This part closes the upper back of a hand dispenser. The palm wraps it, and the index finger braces it against the thumb's press. Heights run up the axis from the handle's lower end.

- **Body:** 26 mm wide, open at the back from 88 to 169, with its seam 3 mm behind the axis. The head slides down the last 8.5 mm. The body's 2 mm side walls are rebated inside along the seam from 103.5 to 155.7, out to 11.95 mm from the middle and forward to 1.55 mm behind the axis.
- **Cover:** two keys rise 0.8 mm past the seam at 94.4 to 96.2, each 6.6 to 9 mm from the middle. A 2.3 mm screw hole comes through from the front at 92, 7.5 mm to one side.
- **Drum:** 18.4 mm across at 112; its back needs a bearing there.
- **Button:** 12 mm stem on the axis; its cap comes down to 189.8.
- **Dose wheel:** axis 13.2 mm forward, 13 mm rim at 177.5 to 181.5, within the thumb's reach. Its conical pivot, 2.6 to 1.8 mm, ends at 183.1.
- **Finger:** 40 N upward, up to 44 mm behind the axis.

We need 20,000 a year, wiped with isopropanol.

The finger's 40 N decides most of this part. It acts on a hook with an inside radius of 13 to 14 mm. Near its root the hook is 22 × 4.3 mm, and 40 × 16 / (22 × 4.3² / 6) gives 9.4 MPa, which is low for polycarbonate.

The same push tries to slide the head off again. Two inner bosses therefore snap below the cover's keys, which carry 40 / (2 × 2.4 × 0.8) = 10.4 MPa. A screw in a 1.9 mm pilot, in one boss, holds the head down on the seam against riding over the keys.

The grip swells to 20 mm behind the axis and has 13 cross grooves, 0.6 mm deep, which leave 1.4 mm of the 2 mm wall.

It is injection moulded. The inside cores draw at a 15° slant to pass the swelling, so the wheel's socket is a cone that this slant can release. The screw's pilot stands square to the seam, 15° off that draw, and is drilled after moulding. A 12.3 mm bore guides the button's stem, and a rib backs the drum.

CAD program (FreeCAD, mm):

```python
"""Head. X runs up the axis from the handle's lower end, and +Z is the back."""

import math

import FreeCAD as App
import Part
from FreeCAD import Vector

WALL, DRAFT, FINE_DRAFT = 2, 1, 0.6
PLAY = 0.15  # on each side of a moulded running fit
FRONT = -19
HANDLE = [(0, 14.2, 15.3, 14.5, FRONT, 5), (11, 14.2, 15.3, 14.5, FRONT, 5), (33, 12.8, 14, 13, FRONT, 5),
          (150, 12.8, 14, 12, FRONT, 5), (159, 12.9, 14, 11, -20.8, 6.8), (168, 13.9, 14, 11, -24, 10),
          (172, 14, 14, 11, -24.5, 10.5)]
GRIP = [(85, 12.8, 14, 13, FRONT, 5), (100, 12.9, 15.5, 13.5, FRONT, 5), (115, 13, 17.5, 15, FRONT, 5),
        (140, 13, 20.3, 17, FRONT, 5), (157, 13, 19.3, 15.5, -22, 8)]
HEAD = [(167, 13.8, 18, 12.5, -24, 10), (172, 13.8, 18.3, 10.5, -24, 10), (174.5, 13.3, 18.8, 9, -21.5, 8),
        (176.5, 12.8, 19.2, 8, -17.5, 5), (179, 12.4, 19.5, 6.5, -16, 3.6), (183, 11.9, 19.5, 5, -15.9, 3.5),
        (184.1, 11.4, 19.1, 4.6, -15.4, 3), (184.5, 10.3, 18, 3.6, -14.4, 2.1)]
HEAD_ROOM = [(157, 10.9, 16.6, 11, -28, 8), (168, 10.9, 15.6, 7.5, -23.2, 8), (171.5, 10.85, 16.2, 7.3, -21.7, 7.5),
             (173.7, 10.8, 16.7, 7.3, -19, 6), (177, 10.5, 17.5, 7.3, -15.2, 4), (184, 9.9, 19.2, 7, -12.2, 3)]
HEAD_DRAW = 15  # the head's cores draw at this slant, clear of its grip
HEAD_TOP, HEAD_CEILING = HEAD[-1][0], 182  # the ceiling inside
HOOK_CENTRE, HOOK_R = (168, 30), 16  # the hook's rows stand along this circle; its back faces the finger
HOOK = [(-24, 9, -13, 4, -19, 1), (-18, 10.7, -12.4, 4, -21, 1.5), (-12, 11.1, -13.6, 2.6, -21.8, 1.5),
        (-7, 11.1, -14.2, 1.8, -20, 1.5), (-1.5, 11, -14.2, 1.5, -18.5, 1.4), (5.5, 10.9, -13.6, 1.4, -17.3, 1.4),
        (13.5, 10.7, -13.2, 1.4, -16.8, 1.4), (21.5, 10, -14.3, 1.4, -18.1, 1.4), (26, 8.3, -16, 1.4, -20, 1.4),
        (28.7, 5.3, -17.8, 1.3, -21.3, 1.3), (29.8, 2, -19.4, 0.6, -21.1, 0.6)]
GRIP_START = 88
SEAM_Z = 3
SEAM_X = 169
SEAM_R = 3
TAIL_X = 85
LAP_X, LAP_Y, LAP_Z = (104, 147), (10.8, 11.85), 1.7  # its lips lie in rebates along the seams
KEY_X = 94.4
GROOVES, GROOVE_X, GROOVE_PITCH, GROOVE_R, GROOVE_DEPTH, GROOVE_END = 13, 112.3, 4.5, 1.4, 0.6, 7.5
WHEEL_SLOT_X, WHEEL_SLOT_W = 176, 17
SCREW_Y = 7.5
BOSS_D = 4.4
HARD_PILOT_D = 1.9
HEAD_SCREW = (92, -6.7, 0)
HEAD_PILOT = 7  # a screw on the far side draws cover, housing and head together
JOURNAL_X = 110.5
THRUST_X = 160
DRUM_R = 9.7
MODULE = 0.6
TEETH = 22
WHEEL_Z = -MODULE * TEETH
WHEEL_R = 6.6
PIVOT_D = 2.4
STEM_D = 12


def outline(half, back, shoulder, front, chin):
    """Control points of a section's back, side, front and other side.

    The sides lean by the draft; back and front are the squarer the less they rise."""
    ends = []
    for tip, rise in ((back, shoulder), (front, -chin)):
        square = min(max(1 - abs(rise) / half, 0), 0.8)
        side = [(1, 0)] + [(u + (1 - u) * square, v + (1.02 - v) * square) for u, v in ((1, 0.45), (0.765, 0.9), (0.295, 1.2))]
        side = [(u, tip - rise + v * rise) for u, v in side]
        side = [(u * (half - v * math.tan(math.radians(DRAFT))), v) for u, v in side]
        ends.append(side + [(-u, v) for u, v in side[::-1]])
    return [ends[0], [ends[0][-1], ends[1][-1]], ends[1][::-1], [ends[1][0], ends[0][0]]]


def handles(points, steps):
    """Cubic spans through the points, which join smoothly and never overshoot them."""
    rates = [(b - a) / h for a, b, h in zip(points, points[1:], steps)]
    inner = [Vector(*[min((p + q) / 2, 3 * p, 3 * q, key=abs) * (p * q > 0) for p, q in zip(a, b)])
             for a, b in zip(rates, rates[1:])]
    slopes = [rates[0], *inner, rates[-1]]
    return [[a, a + p * h / 3, b - q * h / 3, b] for a, b, p, q, h in zip(points, points[1:], slopes, slopes[1:], steps)]


def bezier_edge(poles):
    curve = Part.BezierCurve()
    curve.setPoles(poles)
    return curve.toShape()


def bezier_face(poles):
    surface = Part.BezierSurface()
    surface.increase(len(poles) - 1, len(poles[0]) - 1)
    for i, row in enumerate(poles, 1):
        for j, pole in enumerate(row, 1):
            surface.setPole(i, j, pole)
    return surface.toShape()


def body(rows, point=Vector):
    """A smooth loft through the rows; point gives a point in space from its row's place and its place in the section."""
    steps = [math.dist(a, b) for a, b in zip(rows, rows[1:])]
    rings = [[[point(at, u, v) for u, v in edge] for edge in outline(*sizes)] for at, *sizes in rows]
    faces = [Part.Face(Part.Wire([bezier_edge(edge) for edge in ring])) for ring in (rings[0], rings[-1])]
    for edges in zip(*rings):
        faces += map(bezier_face, zip(*[handles(points, steps) for points in zip(*edges)]))
    shell = Part.makeShell(faces)
    shell.sewShape()
    return Part.makeSolid(shell)


def inset(rows, wall):
    return [(x, half - wall, back - wall, shoulder - wall, front + wall, chin - wall)
            for x, half, back, shoulder, front, chin in rows]


def channel(wall=WALL):
    """The room in the housing, open to the front and at both ends."""
    rows = [(*row[:4], -40, 5) for row in inset(HANDLE, wall)]
    return body([(-3, *rows[0][1:]), *rows[1:-1], (175, *rows[-1][1:])])


def side_prism(points, half):
    """A prism whose outline is seen from the side, half as wide to each side."""
    points = [Vector(x, -half, z) for x, z in points]
    return Part.Face(Part.makePolygon(points + points[:1])).extrude(Vector(0, 2 * half, 0))


def head_zone():
    """What the orange head takes of the handle, seen from the side."""
    zone = side_prism([(GRIP_START, SEAM_Z), (SEAM_X - 1, SEAM_Z), (SEAM_X + 1, -40), (220, -40), (220, 60),
                       (GRIP_START - 2, 60)], 40)
    corners = [e for e in zone.Edges if abs(e.CenterOfMass.z - SEAM_Z) < 0.1 and e.BoundBox.XLength < 0.1]
    return zone.makeFillet(SEAM_R, corners)


def wall(x, y, z, draft=FINE_DRAFT):
    """A block between the limits x and y at height z[0], which widens by the draft on its way to z[1]."""
    grow = abs(z[1] - z[0]) * math.tan(math.radians(draft))
    wires = []
    for at, g in zip(z, (0, grow)):
        x0, x1, y0, y1 = min(x) - g, max(x) + g, min(y) - g, max(y) + g
        wires.append(Part.makePolygon([Vector(x0, y0, at), Vector(x1, y0, at), Vector(x1, y1, at),
                                       Vector(x0, y1, at), Vector(x0, y0, at)]))
    return Part.makeLoft(wires, True, True)


def post(x, y, z, d, draft=FINE_DRAFT):
    """A round post or hole of diameter d at height z[0], which widens by the draft on its way to z[1]."""
    high = z[1] - z[0]
    return Part.makeCone(d / 2, d / 2 + abs(high) * math.tan(math.radians(draft)), abs(high),
                         Vector(x, y, z[0]), Vector(0, 0, high))


def rod(x, r):
    """A cylinder along X."""
    return Part.makeCylinder(r, x[1] - x[0], Vector(x[1], 0, 0), Vector(-1, 0, 0))


def rounded_rectangle(x, y, r, z):
    """A wire of length x and width y about the Z axis, with corners of radius r."""
    u, v = x / 2 - r, y / 2 - r
    arcs = [Part.makeCircle(r, Vector(cx, cy, z), Vector(0, 0, 1), start, start + 90)
            for cx, cy, start in ((u, v, 0), (-u, v, 90), (-u, -v, 180), (u, -v, 270))]
    edges = []
    for arc, following in zip(arcs, arcs[1:] + arcs[:1]):
        edges += [arc, Part.makeLine(arc.Vertexes[-1].Point, following.Vertexes[0].Point)]
    return Part.Wire(edges)


def pair(shape):
    return [shape, shape.mirror(Vector(0, 0, 0), Vector(0, 1, 0))]


def taper(length):
    return length * math.tan(math.radians(FINE_DRAFT))


def hook_point(along, u, v):
    out = Vector(math.cos(along / HOOK_R), 0, math.sin(along / HOOK_R))
    return Vector(HOOK_CENTRE[0], u, HOOK_CENTRE[1]) - out * v


def finger_grooves():
    """Round grooves across the grip's back, which run out on the sides."""
    centres = body(inset(GRIP + HEAD[:2], GROOVE_DEPTH - GROOVE_R))
    grooves = []
    for k in range(GROOVES):
        section = centres.slice(Vector(1, 0, 0), GROOVE_X + k * GROOVE_PITCH)
        crown = max([e for w in section for e in w.Edges], key=lambda e: e.CenterOfMass.z)
        points = crown.discretize(15)
        line = [p for p in points if p.z > GROOVE_END + 2.5]
        ends = [Vector(p.x, p.y + math.copysign(0.4, p.y), GROOVE_END - 1) for p in (points[0], points[-1])]
        curve = Part.BSplineCurve()
        curve.interpolate([ends[0], *line, ends[1]])
        path = curve.toShape()
        profile = Part.Wire([Part.makeCircle(GROOVE_R)])
        profile.Placement = App.Placement(ends[0], App.Rotation(Vector(0, 0, 1), path.tangentAt(path.FirstParameter)))
        grooves.append(Part.Wire([path]).makePipeShell([profile], True, False))
    return grooves


def slanted(x, y, z):
    """A place in the head, turned to the way that its cores draw."""
    return App.Placement(Vector(x, y, z), App.Rotation(Vector(0, 1, 0), -HEAD_DRAW)).toMatrix()


def pivot(end, play=0):
    """The wheel's upper pivot, a cone that suits that slant."""
    cone = post(0, 0, (0, -2), PIVOT_D - 0.6 + 2 * play, HEAD_DRAW + 1)
    return cone.rotated(Vector(0, 0, 0), Vector(0, 1, 0), 90).translated(Vector(end, 0, 0))


screw_x, lean = HEAD_SCREW[0], math.tan(math.radians(HEAD_DRAW + DRAFT))
zone = head_zone()

room = body(inset(GRIP[:-1], WALL) + HEAD_ROOM)
# The ceiling, which rises into the hook's root, the drum's lower cradle and the bosses for screw and keys
room = room.cut(side_prism([(HEAD_CEILING, -30), (HEAD_CEILING, 14), (HEAD_CEILING + 2.5, 24), (190, 24), (190, -30)], 20))
seat = rod((JOURNAL_X - 3, JOURNAL_X + 5), DRUM_R - taper(THRUST_X - JOURNAL_X - 8) + PLAY)
cradle = wall((0, 1.3), (-14, 14), (-2, 18)).transformed(slanted(JOURNAL_X + 2, 0, SEAM_Z))
room = room.cut(cradle.cut(seat))
bosses = pair(wall((TAIL_X, KEY_X), (SCREW_Y - BOSS_D / 2, 14), (SEAM_Z - 1, 16)))
for boss, start in zip(bosses, (screw_x - BOSS_D / 2, KEY_X - 1.4)):
    room = room.cut(boss.common(wall((0, 12), (-15, 15), (-5, 16)).transformed(slanted(start, 0, SEAM_Z))))

# The tail's tongue, and the lips along the seams
tail = side_prism([(TAIL_X + 4 * lean, 8), (screw_x - 2, 8), (screw_x - 2, 14), (TAIL_X - 2 * lean, 14)], 10)
tail = tail.common(channel(WALL + 0.05).fuse(channel(WALL / 2).common(zone)))
tail = tail.cut(channel(WALL + 1.5)).removeSplitter()

lip = wall((LAP_X[0] - 3, LAP_X[1]), LAP_Y, (LAP_Z, 9))
lip = lip.cut(wall((-9, 0), (0, 15), (12, -2)).transformed(slanted(LAP_X[0], 0, LAP_Z)))
lip = lip.common(body(inset(GRIP, WALL / 2)))

slot = Part.makeLoft([rounded_rectangle(HEAD_CEILING - WHEEL_SLOT_X + 0.4 + 2 * g, WHEEL_SLOT_W + 2 * g, 0.8 + g, z)
                      for z, g in ((0, 0), (-10, 10 * math.tan(math.radians(DRAFT))))], True, True)
slot = slot.transformed(slanted((WHEEL_SLOT_X + HEAD_CEILING) / 2 - 0.8, 0, -13))
# The wheel's flat seat and socket
wheel_seat = wall((HEAD_CEILING - 2, HEAD_CEILING), (-WHEEL_R - 1, WHEEL_R + 1), (-10, -17), 0)
socket = pivot(HEAD_CEILING + 1.4, 0.05).translated(Vector(0, 0, WHEEL_Z))
openings = slot.multiFuse([wheel_seat, socket])

head = body(GRIP + HEAD).fuse(body(HOOK, hook_point))
head = head.common(zone).cut(room)
head = head.multiFuse([tail, *pair(lip)])
head = head.cut(openings)
head = head.cut(rod((HEAD_CEILING - 1, HEAD_TOP + 1), STEM_D / 2 + PLAY))
head = head.cut(Part.makeCylinder(HARD_PILOT_D / 2, 2 * HEAD_PILOT, Vector(screw_x, SCREW_Y, SEAM_Z - HEAD_PILOT)))
head = head.cut(finger_grooves())

result = head.removeSplitter()
Part.show(result)
```
